This part closes the back of a robot's elbow drum, where cables coil round a turning pipe. All positions are from the pipe's axis.

- The drum's end face is 212 mm across. On top it has a flat, 118 mm above the axis, with rounded corners of 10 mm radius centred 27 mm to either side.
- The cable chamber behind the face is 190 mm across. A 1 mm gasket lies on the face.
- Eight M4 threads on a 201 mm circle, the first 22.5° from the horizontal.
- The 54 mm pipe comes out through the middle and turns by ±200°. It runs in a bought plastic bush that snaps into a 60 mm hole in 3 mm sheet.
- Fitters take it off to reach the cables.
- 2,000 a year.

Everything this cover does lies in one plane, so a flat sheet is enough. It is laser-cut from 3 mm aluminium 5052, tumbled to take off the sharp edges and painted. The thickness comes from the bush, whose groove fits 3 mm sheet.

The outline follows the drum, including the raised flat with its two corners, so no edge stands out to catch a sleeve or a hose.

The 60 mm hole in the middle takes the bush, which steadies the end of the pipe and lets it turn. Eight 4.5 mm holes give the M4 screws a quarter of a millimetre all round. They leave 3.2 mm of sheet to the rim, and the screws press the gasket on the land outside the 190 mm chamber.

The part in build123d (millimetres):

```python
"""J4 rear cover."""

import math
from typing import NamedTuple
from build123d import *

PITCH = {3: 0.5, 4: 0.7, 5: 0.8, 6: 1, 8: 1.25, 10: 1.5, 12: 1.75, 16: 2}  # ISO metric coarse
TAP_DRILL = {3: 2.5, 4: 3.3, 5: 4.2, 6: 5, 8: 6.8, 10: 8.5, 12: 10.2}
CLEAR = {3: 3.4, 4: 4.5, 5: 5.5, 6: 6.6, 8: 9, 10: 11, 12: 13.5, 16: 18}
SHELL = 3
GATE_WIDTH = 12
GATE_RELIEF = 2


class Holes(NamedTuple):
    """Drilled, tapped or reamed holes; sink is a counterbore (diameter, height above the plane), passage a deeper tap drill, fine a pitch that isn't the coarse one, point the drill's angle, grade the reamer's."""
    plane: Plane
    points: list
    d: float
    depth: float
    kind: str = "drill"
    through: bool = True
    sink: tuple = ()
    passage: float = 0
    fine: float = 0
    point: float = 140
    grade: str = "H7"

    @property
    def pitch(self):
        return self.fine or PITCH.get(self.d, 0)

    @property
    def drill(self):
        return {"tap": self.d - self.fine if self.fine else TAP_DRILL.get(self.d), "ream": self.d - 0.2, "drill": self.d}[self.kind]

    @property
    def cut_depth(self):
        return self.depth + self.through * (2.2 * self.pitch if self.kind == "tap" else 1)

    @property
    def drill_depth(self):
        return self.passage or self.cut_depth + {"tap": 2 * self.pitch, "ream": 1, "drill": 0}[self.kind]


def tapped(plane, points, d, depth, through=False, **more):
    return Holes(plane, points, d, depth, "tap", through, **more)


def polar(r, angle, at=(0, 0)):
    return at[0] + r * math.cos(math.radians(angle)), at[1] + r * math.sin(math.radians(angle))


def ring(circle, count, first=None, at=(0, 0)):
    return [polar(circle / 2, (180 / count if first is None else first) + 360 * k / count, at) for k in range(count)]


def oblong(u0, v0, u1, v1, r):
    return [(u0 + r, v0 + r, r), (u1 - r, v0 + r, r), (u1 - r, v1 - r, r), (u0 + r, v1 - r, r)]


def gate_relief(at, angle):
    """A bay in an outline's straight edge, which looks toward the angle, for the stub of a gate."""
    corners = ((-GATE_WIDTH, SHELL), (-GATE_WIDTH / 2, -GATE_RELIEF), (GATE_WIDTH / 2, -GATE_RELIEF), (GATE_WIDTH, SHELL))
    return [(*polar(along, angle + 90, polar(-max(r, 0), angle, at)), r) for along, r in corners]


def inset(outline, by):
    return [(u, v, r - by) for u, v, r in outline]


def both_sides(*points):
    return [(u, side * v) for u, v in points for side in (1, -1)]


def near(y, x=0, z=0):
    return Plane((x, y, z), (1, 0, 0), (0, -1, 0))


def rear(x, y=0, z=0):
    return Plane((x, y, z), (0, 1, 0), (1, 0, 0))


def back(plane):
    return Plane(plane.origin, plane.x_dir, -plane.z_dir)


def far(y, x=0, z=0):
    return back(near(y, x, z))


LOWER_ARM = 840
ELBOW_OFFSET = 215
MOTOR_WALL = 12
SHIM = 0.5  # graded by 0.02; a gear's shim is picked from the measured stack and the mounting distance marked on its pair
SOFT_FIT = 0.15
FOOT = 343
BASE_SHOULDER = 150
BASE_WALL = 18
SKIRT_LOW = (160, 102)
SKIRT_HIGH = (138, 57)
SOLE_T = 18
SKIRT_LEAN = math.degrees(math.atan2(SKIRT_LOW[0] - SKIRT_HIGH[0], BASE_SHOULDER - SOLE_T))
SIDE_PLATE = oblong(-43, -35, 43, 35, 14)
SIDE_PLATE_T = 2
SIDE_PLATE_UP = 61
SIDE_FACES = [Plane(Rot(0, 0, turn) * Pos(0, -SKIRT_LOW[0], SOLE_T) * Rot(90 - SKIRT_LEAN, 0, 0) * Pos(0, SIDE_PLATE_UP, -2)) for turn in (0, 180)]
SIDE_TAPS = [tapped(face, [(-36, 0), (36, 0)], 5, BASE_WALL - 1, True) for face in SIDE_FACES]
BOX_TAPS = tapped(rear(FOOT / 2), [(y, z) for y in (-103, 103) for z in (30, 128)], 6, 14)
GASKET_T, FOAM_T, FOAM_GAP, GROMMET_T, MOTOR_LEAD = 1, 2, 1.4, 8, 5.5
BOX_FLANGE, BOX_BODY = oblong(-112, 8, 112, 150, 10), oblong(-94, 10, 94, 148, 14)
ARM_PORTS = [((0, 0), 154, 246, 8), ((63, 345), 106, 234, 6), ((62, 495), 106, 229, 6), ((0, LOWER_ARM), 106, 217, 6)]  # centre, bore, face, screws
CAP_T, CAP_LAP = 3, 13
CAP_TAPS = [tapped(far(face, *at), ring(bore + CAP_LAP, count), 4, 10) for at, bore, face, count in ARM_PORTS]
PLATE_FACES = (31, 71)
DRUM_REAR = -140
J4_DRUM_R = 106
DRUM_SECTION = [(0, 0, J4_DRUM_R), (27, 108, 10), (-27, 108, 10)]
CARRIER = [(-279, 60, 8), (-279, -16, 8), (-246, -78, 8), (-149, -78, 8), (-149, 46, 8), (-198, 84, 8)]
J4_INNER_BOLTS = ring(99, 10)
COIL_BORE = 190
J4_REAR = rear(DRUM_REAR, 0, ELBOW_OFFSET)
DOME = [(22, -36, 48), (30, 38, 40), (-55, 18, 60), (-148, 8, 19), (-62, 20, 104)]
DOME_RIM = PLATE_FACES[0] - FOAM_GAP
DOME_NOTCH = (Plane((-95, DOME_RIM, 61), (0, -1, 0), (-5, 0, 8)), 52, 9)  # on the rim, length, radius
DOME_GATE = (0, DOME[0][1] - DOME[0][2])
REAR_COVER_TAPS = tapped(J4_REAR, ring(201, 8), 4, 10)
J4_COVER_NOTCH = (Plane((CARRIER[3][0] + 6, -69, 0), (0, 0, 1), (1, 0, 0)), 26, 8)
PIPE_BUSH_D = 60
REAR_COVER_T = 3
WRIST_JOINT = 191
FOREARM_NOSE = WRIST_JOINT + MOTOR_WALL
FOREARM_SIDE = 58
WRIST_BACK = 127
BAY = [(170, -53, 10), (500, -15, 48), (500, 15, 48), (170, 53, 10)]  # the motor bay on the far side
BAY_COVER_TAPS = tapped(far(FOREARM_SIDE), both_sides(*((222 + 93 * k, 55.5) for k in range(4))), 4, 10)
BAY_GATE = (360, BAY[2][1] + BAY[2][2] - 1)
BAY_GASKET = [(FOREARM_NOSE + 1, -61, 1), *inset(BAY[1:3], 1), *gate_relief(BAY_GATE, 90), (FOREARM_NOSE + 1, 61, 1),
              (FOREARM_NOSE + 1, 51, 1), (*BAY[2][:2], -35), (*BAY[1][:2], -35), (FOREARM_NOSE + 1, -51, 1)]
ARCH_GASKET = [(61, -60.5, 1), (105, -38, 22), (105, 38, 22), (61, 60.5, 1), (61, 57.5, 1), (105, 38, -17), (105, -38, -17), (61, -57.5, 1)]
SIDE_COVER_TAPS = tapped(far(WRIST_BACK), ring(99, 6), 4, 9)
SIDE_COVER_D = 110
J5_RING_PILOT = 44
J5_RING_SCREWS = ring(55, 12)


def belt(outline):
    """For each circle of an outline: where the belt meets it, the middle of its arc, and where the belt leaves it."""
    normals = [math.degrees(math.atan2(b[1] - a[1], b[0] - a[0]) - math.acos((a[2] - b[2]) / math.dist(a[:2], b[:2]))) for a, b in zip(outline, outline[1:] + outline[:1])]
    arcs = []
    for k, circle in enumerate(outline):
        sweep_angle = (normals[k] - normals[k - 1]) % 360 - 360 * (circle[2] < 0)
        arcs.append([polar(circle[2], normals[k - 1] + share * sweep_angle, circle) for share in (0, 0.5, 1)])
    return arcs


def sketch(plane, outline):
    with BuildSketch(plane) as drawn:
        if len(outline) == 1:
            with Locations(outline[0][:2]):
                Circle(outline[0][2])
        else:
            arcs = belt(outline)
            with BuildLine():
                for arc, following in zip(arcs, arcs[1:] + arcs[:1]):
                    ThreePointArc(*arc)
                    Line(arc[2], following[0])
            make_face()
    return drawn.sketch.face()


def flat_piece(outline, thickness, holes, windows=()):
    with BuildPart() as piece:
        with BuildSketch():
            add(sketch(Plane.XY, outline))
            for window in windows:
                add(sketch(Plane.XY, window), mode=Mode.SUBTRACT)
            for d, points in holes:
                with Locations(*points):
                    Circle(d / 2, mode=Mode.SUBTRACT)
        extrude(amount=thickness)
    return piece.part


def cap(port, taps, gasket=False):
    bore = port[1]
    return [(0, 0, bore / 2 + CAP_LAP)], GASKET_T if gasket else CAP_T, [(CLEAR[4], taps.points)], [[(0, 0, bore / 2)]] * gasket


def grommet(_, length, r):
    """Fills a cover's notch round the lead; it is slit to the hole when it is fitted."""
    return [(1, -r - 0.4, 1), (length, 0, r + SOFT_FIT), (1, r + 0.4, 1)], GROMMET_T, [(MOTOR_LEAD, [(length, 0)])], []


FLATS = {
    "side_plate": (SIDE_PLATE, SIDE_PLATE_T, [(CLEAR[5], SIDE_TAPS[0].points)], []),
    "box_gasket": (BOX_FLANGE, GASKET_T, [(CLEAR[6], BOX_TAPS.points)], [inset(BOX_BODY, 8)]),
    "shoulder_cap": cap(ARM_PORTS[0], CAP_TAPS[0]),
    "shoulder_gasket": cap(ARM_PORTS[0], CAP_TAPS[0], True),
    "arm_cap": cap(ARM_PORTS[1], CAP_TAPS[1]),
    "arm_gasket": cap(ARM_PORTS[1], CAP_TAPS[1], True),
    "j4_rear_cover": (DRUM_SECTION, REAR_COVER_T, [(CLEAR[4], REAR_COVER_TAPS.points), (PIPE_BUSH_D, [(0, 0)])], []),
    "wrist_cover": ([(0, 0, SIDE_COVER_D / 2)], 2, [(CLEAR[4], SIDE_COVER_TAPS.points)], []),
    "wrist_gasket": ([(0, 0, SIDE_COVER_D / 2)], GASKET_T, [(CLEAR[4], SIDE_COVER_TAPS.points)], [[(0, 0, 44)]]),
    "j4_rear_gasket": ([(0, 0, J4_DRUM_R)], GASKET_T, [(CLEAR[4], REAR_COVER_TAPS.points)], [[(0, 0, COIL_BORE / 2)]]),
    "bay_gasket": (BAY_GASKET, FOAM_T, [(CLEAR[4], BAY_COVER_TAPS.points)], []),
    "arch_gasket": (ARCH_GASKET, FOAM_T, [], []),
    "dome_gasket": ([*DOME, *gate_relief(DOME_GATE, -90)], FOAM_T, [], [inset(DOME, SHELL + GATE_RELIEF + 0.2)]),
    "dome_grommet": grommet(*DOME_NOTCH),
    "j4_grommet": grommet(*J4_COVER_NOTCH),
    "j4_shim": ([(0, 0, 56)], SHIM, [(CLEAR[6], J4_INNER_BOLTS)], [[(0, 0, 42.7)]]),
    "j5_shim": ([(0, 0, 57.5)], SHIM, [(CLEAR[5], J5_RING_SCREWS)], [[(0, 0, J5_RING_PILOT / 2 + 0.2)]]),
}

result = flat_piece(*FLATS['j4_rear_cover'])
```
